One right-angle elbow, used twice in each robot arm: 600 a year. Datum: the point where its two axes cross.

- Both end faces lie 61 mm from the datum. Each takes a 95.92 mm spigot that enters 6 mm and must bear on its end; where it has a shoulder, it is 6.2 mm long, so that the shoulder stands 0.2 mm off the face. Eight M4 threads sit on an 85 mm circle, 22.5° from the inside of the bend; a 3 mm dowel stands at 0°.
- A drive's 76 mm barrel enters through either end.
- All sixteen screws, with 8 mm washers, go in from inside with a straight driver.
- A snap-on cap closes the outside of the bend. It follows a 108 mm tube bent at 63 mm radius, and its edge an arc of 103 mm radius, 68 mm from the bend's centre at its lowest. Leave 1.1 mm there for a gasket.
- On each flank the cap has two hooks, 10 mm wide, 17 mm off centre, with 1.1 mm barbs 9 mm below the edge's lowest point, and a 12 mm tongue between them. Hooks and tongue are 1.8 mm thick at the edge, with their outer faces 50.5 mm from the elbow's middle plane; they reach 12.5 mm and 6 mm below that lowest point.
- Load: about 80 N m of bending. Visible surface.

A hollow bend with inner ledges cannot be bored from solid at a sensible price, so I cast it in A356 on a sand core, mill the seats and polish the skin. Both ends are alike, so one pattern serves both places.

The wall is 4 mm. Each end has a 96 mm seat, 6 mm deep, and behind it a 5 mm ledge with a 77 mm throat that passes the barrel. The core leaves 1.5 mm on the ledges, and the cutter faces them to 93.6 mm so the washers lie flat. The spigot does the centring, so the dowel gets a radial slot.

The scooped opening gives the driver its straight line to both bolt circles. It leaves little more than half the section at mid-bend, so stiffness in twist must be tested. Where hooks and tongues enter, the wall is cast thicker, up to 8 mm, so each tongue's slot keeps an inner wall; the hooks run in grooves milled beside it. Two small notches at the edge let a screwdriver lift the cap.

CAD program (build123d, mm):

```python
"""Small elbow."""

import math
from collections import namedtuple
from types import SimpleNamespace
from build123d import *

Ring = namedtuple("Ring", "circle count start")  # a bolt circle: diameter, holes, angle of the first
RING_W = 4  # joint rings
FIT = 0.04
LEAD = 0.5  # lead-in chamfer
CLEAR = {2.5: 2.9, 3: 3.4, 4: 4.5, 5: 5.5, 6: 6.6}
DOWEL_D = 3
DOWEL_SLOT_L, DOWEL_SLOT_W = 3.6, DOWEL_D + FIT  # radial slot for a dowel's free end
RECESS = 6  # depth of a spigot's seat
LEDGE = 5  # an elbow's bolt ledge
FACE_M = 4
TUBE_WALL = 3
ELBOW_WALL, CAST_STOCK, CAST_FILLET = 4, 1.5, 2.5
HEAD_ROOM, HEAD_ROOM_H = 8.6, 4  # the ledge is faced so much wider than its bolt circle, and so high
GASKET_GAP = 1.1
HOOK_AT, HOOK_W, HOOK_T, HOOK_INSET = 17, 10, 1.8, 3.5  # four snap hooks
HOOK_CATCH = 9
HOOK_L = 12.5
BARB = 1.1
HOOK_PLAY = 0.1
TONGUE_W, TONGUE_L, TONGUE_SLOT = 12, 6, 2.5  # between each pair of hooks: it keeps the cap's rim from giving way inward
HOOK_PAD, TONGUE_PAD = 5.5, 8  # the elbow's wall is cast so thick there
PRY_W, PRY_H, PRY_DEPTH = 6, 1, 1.2  # notch for a screwdriver outside each tongue
NOTCH_CUTTER, CATCH_CUTTER, CATCH_W = 8, 16, 4
PILOT_SEAT = 2
GEAR_PILOT, COLLAR_WALL = 4, 1.5  # length of the collar and the two spigots that centre the gear; wall of the collar
CORD_W = 1.5
BOSS_SEAT = 2
CROWN_T = 4.5
SEAL_W = 4
SEAL_WEB = 1
BEARING_W = 7
TUBE_BEARING_W = 4
SPRING_H = 1.5
SPRING_LIP = 1
WAVE_M = 2.5
WAVE_SEAT = 2.5
WAVE_WEB = 3
HOLDER_FLOOR = 3
ROTOR_OVER = 2
SHOULDER_W = 1
PLATE_T = 6
LEVER_W = 4
DOG_L = 2.5
TAIL_L = 9
TRACK_T = 1.5
HUB_GAP = 0.5
HUB_T = 4.5
READ_HEAD, READ_GAP = (4, 9, 3), 0.5  # size, air gap
WINDOW_W = 12
BOARD_T = 1.6
CLIP_REACH = 10


def cartridge_sizes(**given):
    """Adds the heights of a cartridge to its sizes: z = 0 is the seat of its flange, and the output looks up."""
    s = SimpleNamespace(**given)
    s.face_bolts, s.tube_bolts, s.face_pin = Ring(s.circle, 8, 22.5), Ring(s.circle, 8, 10), Ring(s.circle, 1, 0)
    s.output_pin = Ring(s.output_bolts.circle, 1, 90)
    s.leg = s.bend - RING_W / 2
    s.spline_top = s.deck + s.spline_w
    s.cup_top = s.deck + s.cup_l
    s.race_z = s.cup_top - BOSS_SEAT
    s.race_top = s.race_z + s.race_w
    s.output = s.race_top + s.rise
    s.crown = s.output + CROWN_T
    s.collar, s.collar_top, s.rebate = s.spline_d + 2 * COLLAR_WALL, s.deck + GEAR_PILOT, s.pilot + 2 * CORD_W
    s.holder_z = s.deck + WAVE_SEAT + WAVE_WEB
    s.tube_seal_z = s.holder_z + HOLDER_FLOOR + WAVE_M + LEAD
    s.tube_sleeve_z = s.tube_seal_z + LEAD
    s.seal_top = s.deck - PILOT_SEAT
    s.front_top = s.seal_top - SEAL_W - SEAL_WEB
    s.wall_z = s.front_top - BEARING_W + 1
    s.stack_top = s.wall_z - 1 - s.winding
    s.stack_z = s.stack_top - s.stack
    s.rear_top = s.stack_z - ROTOR_OVER - SHOULDER_W
    s.plate_z = s.rear_top - BEARING_W - SPRING_H - SPRING_LIP
    s.plate_top = s.plate_z + PLATE_T
    s.neck_end = s.rear_top - BEARING_W - LEAD - DOG_L
    s.tail_end = s.neck_end - TAIL_L
    s.tube_bearing_z = s.tail_end - LEAD - TUBE_BEARING_W
    s.brake_z = s.plate_z - s.brake_l
    s.track_top = s.brake_z - HUB_GAP - HUB_T
    s.track_z = s.track_top - TRACK_T
    s.board_z = s.track_z - READ_GAP - READ_HEAD[2]
    s.tube_end = s.board_z - 2 * BOARD_T
    s.plate_d = s.brake_d + 16
    s.barrel, s.jacket = s.plate_d + 2 * TUBE_WALL, s.stator + 7
    s.brake_bolts, s.carrier_bolts = Ring(s.brake_d - 5, 3, 0), Ring(s.plate_d - 5.5, 3, 0)
    s.neck, s.flats, s.tail = s.shaft - 1, s.shaft - 4, s.shaft - 5
    s.hub, s.hub_seat, s.hexagon, s.corners = s.tube_bearing + 4, s.tube_bearing + 3, s.tube_bearing + 4.5, s.brake_bore - 1
    s.lever_swing = round(math.degrees(math.asin(WINDOW_W / s.plate_d) - math.asin(LEVER_W / s.plate_d)), 2)
    s.lead_r = (s.stator / 2 - s.stator_rim + s.stator_bore / 2 + 1.3) / 2
    s.clip_holes = [(way * s.clip_r, way * CLIP_REACH) for way in (1, -1)]
    return s


SMALL = cartridge_sizes(
    name="Small", d=108, bend=63, scoop=103, waist=68,
    spigot=96, circle=85, throat=77, deck=14,
    gear=17, teeth_d=43.2, spline_d=60, spline_w=6.5, pilot=46, cup_l=27, boss=28, boss_t=3.5,
    gear_bolts=Ring(54, 8, 0), gear_m=3, gear_sink=3.2, cup_bolts=Ring(23, 8, 0), cup_m=3, cup_pins=Ring(21.5, 4, 22.5), cup_pin=(3, 8), wave_bolts=Ring(20.5, 4, 45),
    race_d=62, race_inner=42.5, race_w=11, rise=3.5, output_bolts=Ring(30, 8, 22.5), bell=65, clip_r=26,
    stator=60, stator_bore=43, stator_rim=1.8, stack=10, winding=4.5, rotor_bore=33, torque=0.5, amps=5.5, peak_torque=1.4, lead_awg=20,
    shaft=25, bearing=37, sleeve=28, seal=35, spring_bore=31, spring_t=0.4, tube=15, bore=12, tube_bearing=21,
    dish=28, tube_sleeve=17, tube_seal=28,
    brake_d=54, brake_l=13, brake_bore=29)
UP = (Align.CENTER, Align.CENTER, Align.MIN)


def half_section(*corners):
    """The sketch of a turned piece: corners as (diameter, z) or (diameter, z, chamfer); a negative chamfer is a radius."""
    with BuildSketch(Plane.XZ, mode=Mode.PRIVATE) as section:
        with BuildLine():
            Polyline(*[(c[0] / 2, c[1]) for c in corners], close=True)
        make_face()
        for d, z, size in (c for c in corners if len(c) == 3):
            corner = section.vertices().sort_by_distance((d / 2, z, 0))[0]
            chamfer(corner, size) if size > 0 else fillet(corner, -size)
    return section.sketch


def polar(radius, angle):
    return radius * math.cos(math.radians(angle)), radius * math.sin(math.radians(angle))


def spots(ring):
    return [polar(ring.circle / 2, ring.start + k * 360 / ring.count) for k in range(ring.count)]


def holes(ring, d, z0, z1):
    """Holes on a bolt circle, or at given places, between two heights."""
    with Locations(*[(x, y, min(z0, z1)) for x, y in (spots(ring) if isinstance(ring, Ring) else ring)]):
        Cylinder(d / 2, abs(z1 - z0), align=UP, mode=Mode.SUBTRACT)


def dowel_slot(ring, z):
    """The sketch of a radial slot: the pilot centres the piece, and the dowel only clocks it."""
    with BuildSketch(Plane.XY.offset(z), mode=Mode.PRIVATE) as slot:
        with PolarLocations(ring.circle / 2, ring.count, ring.start):
            SlotOverall(DOWEL_SLOT_L, DOWEL_SLOT_W)
    return slot.sketch


def cap_place(s):
    """Where the cap lies on an elbow: its origin at the centre of the bend, its z through the crown."""
    return Pos(s.bend, 0, -s.bend) * Rot(0, -45, 0)


def elbow_faces(s):
    """The elbow's two faces, with z pointing into it and x toward the inside of the bend."""
    return Pos(0, 0, -s.leg), Location(Plane((s.leg, 0, 0), x_dir=(0, 0, -1), z_dir=(-1, 0, 0)))


def bend(s, radius):
    """The round bend of an elbow, in the cap's coordinates."""
    with BuildPart(mode=Mode.PRIVATE) as torus:
        with BuildSketch(Plane.YZ.rotated((0, -45, 0))):
            with Locations(Location((0, s.bend), -90)):
                Circle(radius)
        revolve(axis=Axis.Y, revolution_arc=90)
    return torus.part


def scoop(s, more=0):
    """The cylinder on which cap and elbow part, in the cap's coordinates."""
    with BuildPart(mode=Mode.PRIVATE) as drum:
        with BuildSketch(Plane.XZ):
            with Locations(Location((0, s.waist + s.scoop), 90)):
                Circle(s.scoop + more)
        extrude(amount=s.d, both=True)
    return drum.part


def hook_pads(s):
    """The wall is thicker where the cap's hooks and tongues enter it; in the cap's coordinates."""
    r, hooks, tongue = s.d / 2, HOOK_AT + HOOK_W / 2, TONGUE_W / 2
    half = [(hooks + 6, r), (hooks + 2, r - HOOK_PAD), (tongue + 2, r - HOOK_PAD), (tongue, r - TONGUE_PAD)]
    with BuildPart(mode=Mode.PRIVATE) as pads:
        with BuildSketch(Plane.XY.offset(s.waist - HOOK_CATCH - 1)):
            Polygon(*[(-x, y) for x, y in half], *reversed(half), align=None)
        extrude(amount=2 * HOOK_L)
        mirror(about=Plane.XZ)
    return pads.part


def elbow_room(s, wall=ELBOW_WALL):
    """The cast hollow between the two bolt ledges."""
    inside, pads = cap_place(s) * bend(s, s.d / 2 - wall), cap_place(s) * hook_pads(s)
    with BuildPart(mode=Mode.PRIVATE) as room:
        add(inside)
        for face in elbow_faces(s):
            split(bisect_by=Plane(face).offset(RECESS + LEDGE + CAST_STOCK))
        fillet(room.faces().filter_by(GeomType.PLANE).edges(), CAST_FILLET)
        add(pads, mode=Mode.SUBTRACT)
    return room.part


def elbow_casting(s):
    """The elbow before its seats are cut; the origin is where its two axes meet, and the legs point to -z and +x."""
    place = cap_place(s)
    skin, room, opening = place * bend(s, s.d / 2), elbow_room(s), place * scoop(s, GASKET_GAP)
    with BuildPart(mode=Mode.PRIVATE) as casting:
        add(skin)
        for face in elbow_faces(s):
            split(bisect_by=Plane(face))
        add(room, mode=Mode.SUBTRACT)
        add(opening, mode=Mode.SUBTRACT)
        with Locations(*elbow_faces(s)):
            Hole(s.throat / 2, RECESS + LEDGE + CAST_STOCK)
    return casting.part


s = SMALL

casting, rim, hook_face = elbow_casting(s), Plane(cap_place(s)).offset(s.waist), s.d / 2 - HOOK_INSET
with BuildPart() as housing:
    add(casting)
    for face in elbow_faces(s):
        seats = half_section((0, 0), (s.spigot + 2 * LEAD, 0), (s.spigot, LEAD), (s.spigot, RECESS), (s.throat, RECESS), (s.throat, RECESS + LEDGE),
                             (s.circle + HEAD_ROOM, RECESS + LEDGE), (s.circle + HEAD_ROOM, RECESS + LEDGE + HEAD_ROOM_H), (0, RECESS + LEDGE + HEAD_ROOM_H))
        revolve(face * seats, Axis.Z.located(face), mode=Mode.SUBTRACT)
        with Locations(face):
            holes(s.face_bolts, CLEAR[FACE_M], RECESS, RECESS + LEDGE)
        extrude(face * dowel_slot(s.face_pin, RECESS), LEDGE, mode=Mode.SUBTRACT)
    for cutter, reach, height in ((NOTCH_CUTTER, hook_face + HOOK_PLAY, 2 * HOOK_L), (CATCH_CUTTER, hook_face + BARB + HOOK_PLAY, CATCH_W)):  # way and catch of the hooks
        with BuildSketch(rim.offset(-HOOK_CATCH - CATCH_W)):
            with GridLocations(2 * HOOK_AT, 2 * reach - cutter, 2, 2):
                SlotCenterToCenter(HOOK_W, cutter)
        extrude(amount=height, mode=Mode.SUBTRACT)
    for length, cutter, wall, depth in ((2 * HOOK_AT, TONGUE_SLOT, hook_face - HOOK_T - HOOK_PLAY, TONGUE_L + LEAD), (PRY_W, NOTCH_CUTTER, s.d / 2 - PRY_DEPTH, GASKET_GAP + PRY_H)):
        with BuildSketch(rim.offset(-depth)):  # slots of the tongues, and pry notches
            with GridLocations(0, 2 * wall + cutter, 1, 2):
                SlotCenterToCenter(length, cutter)
        extrude(amount=HOOK_L, mode=Mode.SUBTRACT)

result = housing.part
```
